- One of two equal gears that carry a robot's last axis round a bend, with 120° between the gears as seen from their common apex.
- Datum: that apex; z runs into the gear.
- Hub: ends at z = 58, 90 mm outside, with eight M6 threads and four 6 mm dowel holes on a 78 mm circle. Bearings on it begin at z = 64 and are clamped through a 0.5 mm shim.
- A tube for cables ends inside the gear. It is 50 mm across and needs a bearing of 65 mm outside, 7 wide, from z = 42, and behind it a seal of 62 mm outside.
- The gear must pass a 160 mm bore on assembly.
- 720 N m, peak 1,500; greased. No tooth grinder.
- 1,600 a year.

Equal gears at this angle have a pitch cone of 60°. I choose 26 teeth of module 6 with a 20 mm face. At the middle of the face the peak gives 1,500 / 0.0693 = 21.6 kN, so the steel is 16MnCr5, case hardened.

The blank is turned and the teeth are milled with a ball cutter of 4 mm at most, as the root radius shrinks from 2.6 mm at the large end to 2.0 mm at the small end. They run as hardened. Each gear gives 0.12 mm for backlash, and the shim brings the pair in on assembly.

The teeth's outer corners would foul the 160 mm bore, so the rim is turned down to 159 mm. A collar at the back centres on the hub and presses on the shim. The gear's floor stays 0.5 mm off the hub's end, so the clamping force goes into the bearings.

The middle is bored in two steps, for the tube's bearing and its seal. Around them the web carries the screws and dowels.

The model, in FreeCAD:

```python
"""Inner bevel gear."""

import math

import FreeCAD as App
import Part
from FreeCAD import Vector


def sin(degrees):
    return math.sin(math.radians(degrees))


def cos(degrees):
    return math.cos(math.radians(degrees))


def polar(radius, degrees):
    return radius * cos(degrees), radius * sin(degrees)


def circle_of(count, diameter, first=0):
    return [polar(diameter / 2, first + 360 * k / count) for k in range(count)]


M6_CLEARANCE = 6.6
FIT = 0.02
PRESS = 0.01  # radial interference of a bearing ring in its seat
FOIL = 0.5  # thin shims are picked to suit, from 0.3 to 0.7 in steps of 0.02
WRIST_BEND = 60
HUB_BEARING_OUTER = 80  # NUP 218 C2
GUIDE_BEARING_OUTER, GUIDE_BEARING_WIDTH = 32.5, 7  # 61810
INNER_BEARING_BORE = 45  # RB 9016, in matched pairs
GUIDE_SEAL_OUTER = 31
INNER_FRONT = 58
INNER_BEARING_AT = 64
INNER_BOLTS = circle_of(8, 78)
INNER_DOWELS = circle_of(4, 78, -22.5)
DOWEL = 6
BEVEL_MODULE, BEVEL_FACE, BEVEL_CONE, BEVEL_BACKLASH, BEVEL_ROOT = 6, 20, 90 - WRIST_BEND / 2, 0.24, 2.6
INNER_TEETH = 26


def cone_length(teeth):
    return BEVEL_MODULE * teeth / 2 / sin(BEVEL_CONE)


def bevel_tip(teeth, small=False):
    """The tooth's tip at its large or its small end."""
    length = cone_length(teeth)
    share = 1 - BEVEL_FACE / length * small
    return share * (length * sin(BEVEL_CONE) + BEVEL_MODULE * cos(BEVEL_CONE)), share * (length * cos(BEVEL_CONE) - BEVEL_MODULE * sin(BEVEL_CONE))


def bevel_end(teeth, z, small=False):
    """Where the cone through the teeth's ends comes to z."""
    radius, start = bevel_tip(teeth, small)
    return radius - (z - start) * cos(BEVEL_CONE) / sin(BEVEL_CONE), z


INNER_WEB = 42
INNER_BACK = 57
INNER_COLLAR = 53
BEVEL_SEAT, INNER_FLOOR = INNER_BEARING_AT - FOIL, INNER_FRONT - 0.5  # an inner gear stands off its hub's end, so that its collar clamps shim and bearings
INNER_RIM = HUB_BEARING_OUTER - 0.5  # the teeth's corners are turned off, so that the gear passes the hub bearing's seat
RIM_CUT = bevel_tip(INNER_TEETH)[0] - INNER_RIM
RIM_START = bevel_tip(INNER_TEETH)[1] * INNER_RIM / (INNER_RIM + RIM_CUT)
RIM_END = bevel_tip(INNER_TEETH)[1] + RIM_CUT * sin(BEVEL_CONE) / cos(BEVEL_CONE)
GUIDE_BEARING_END = INNER_WEB + GUIDE_BEARING_WIDTH

# radius, z, and the corner's chamfer, or its radius if negative
INNER_BEVEL = [
    (GUIDE_BEARING_OUTER - PRESS, INNER_WEB, 0.5),
    bevel_end(INNER_TEETH, INNER_WEB, True),
    (*bevel_tip(INNER_TEETH, True), 0.5),
    (INNER_RIM, RIM_START),
    (INNER_RIM, RIM_END),
    bevel_end(INNER_TEETH, INNER_BACK),
    (INNER_COLLAR, INNER_BACK, -1),
    (INNER_COLLAR, BEVEL_SEAT),
    (INNER_BEARING_BORE + FIT, BEVEL_SEAT, 0.5),
    (INNER_BEARING_BORE + FIT, INNER_FLOOR),
    (GUIDE_SEAL_OUTER, INNER_FLOOR, 0.5),
    (GUIDE_SEAL_OUTER, GUIDE_BEARING_END),
    (GUIDE_BEARING_OUTER - PRESS, GUIDE_BEARING_END),
]


def line(start, end):
    return Part.LineSegment(start, end).toShape()


def section(corners):
    """A half section in the XZ plane, with its chamfers and radii worked out."""
    points = [Vector(corner[0], 0, corner[1]) for corner in corners]
    turns = []
    for k, at in enumerate(points):
        size = corners[k][2] if len(corners[k]) > 2 else 0
        if not size:
            turns.append((at, at, None))
            continue
        back = (points[k - 1] - at).normalize()
        ahead = (points[(k + 1) % len(points)] - at).normalize()
        half = back.getAngle(ahead) / 2
        reach = size if size > 0 else -size / math.tan(half)
        start, end = at + back * reach, at + ahead * reach
        if size > 0:
            edge = line(start, end)
        else:
            middle = at + (back + ahead).normalize() * (-size * (1 / math.sin(half) - 1))
            edge = Part.Arc(start, middle, end).toShape()
        turns.append((start, end, edge))
    edges = []
    for before, after in zip([turns[-1], *turns], turns):
        edges.append(line(before[1], after[0]))
        if after[2]:
            edges.append(after[2])
    return Part.Face(Part.Wire(edges))


def bevel_gap(teeth):
    """One gap between spherical involute teeth, square to the pitch cone at the large end."""
    length, cone = cone_length(teeth), math.radians(BEVEL_CONE)
    base = math.asin(math.sin(cone) * cos(20))
    tilt = App.Rotation(Vector(0, 1, 0), BEVEL_CONE)
    normal = tilt.multVec(Vector(0, 0, 1))
    place = App.Placement(normal * length, tilt)
    to_local = place.inverse()

    def involute(angle):
        return math.acos(math.cos(angle) / math.cos(base)) / math.sin(base) - math.acos(math.tan(base) / math.tan(angle))

    def flank(height):
        angle = cone + math.atan(height * BEVEL_MODULE / length)
        half = (math.pi * BEVEL_MODULE / 2 + BEVEL_BACKLASH / 2) / (BEVEL_MODULE * teeth) + involute(angle) - involute(cone)
        ray = Vector(math.sin(angle) * math.cos(half), math.sin(angle) * math.sin(half), math.cos(angle))
        point = to_local.multVec(ray * (length / ray.dot(normal)))
        return Vector(point.x, point.y, 0)

    def arcs(points):
        return [Part.Arc(*points[k:k + 3]).toShape() for k in (0, 2, 4)]

    # the root's radius touches the floor of the gap and the lower arc of the flank
    root, low, pitch = (flank(height) for height in (-1.25, -0.65, 0))
    lower = Part.Arc(root, low, pitch).toShape().Curve
    centre, radius = lower.Center, lower.Radius
    x = root.x + BEVEL_ROOT
    fillet = Vector(x, centre.y - math.sqrt((radius + BEVEL_ROOT) ** 2 - (x - centre.x) ** 2), 0)
    floor_end = Vector(root.x, fillet.y, 0)
    flank_start = centre + (fillet - centre) * (radius / (radius + BEVEL_ROOT))
    middle = fillet + (floor_end + flank_start - fillet * 2).normalize() * BEVEL_ROOT

    right = [floor_end, middle, flank_start, low, pitch, flank(0.6), flank(1.3)]
    left = [Vector(p.x, -p.y, 0) for p in reversed(right)]
    gap = Part.Wire([*arcs(right), line(right[-1], left[0]), *arcs(left), line(left[-1], right[0])])
    return gap.transformed(place.toMatrix())


def bevel_teeth_gaps(teeth):
    gap = bevel_gap(teeth)
    small = 1 - (BEVEL_FACE + 1) / cone_length(teeth)
    tool = Part.makeLoft([gap.scaled(share, Vector(0, 0, 0)) for share in (small, 1.08)], True, True)
    return [tool.rotated(Vector(0, 0, 0), Vector(0, 0, 1), (k + 0.5) * 360 / teeth) for k in range(teeth)]


def through_holes(spots, d):
    """Holes through the web."""
    return [Part.makeCylinder(d / 2, INNER_FLOOR - INNER_WEB + 2, Vector(x, y, INNER_WEB - 1)) for x, y in spots]


# the blank's seam lies in a gap, so that it splits no tooth
blank = section(INNER_BEVEL).revolve(Vector(0, 0, 0), Vector(0, 0, 1), 360)
blank = blank.rotated(Vector(0, 0, 0), Vector(0, 0, 1), 180 / INNER_TEETH)

gear = blank.cut(bevel_teeth_gaps(INNER_TEETH))
result = gear.cut(through_holes(INNER_BOLTS, M6_CLEARANCE) + through_holes(INNER_DOWELS, DOWEL))
Part.show(result)
```
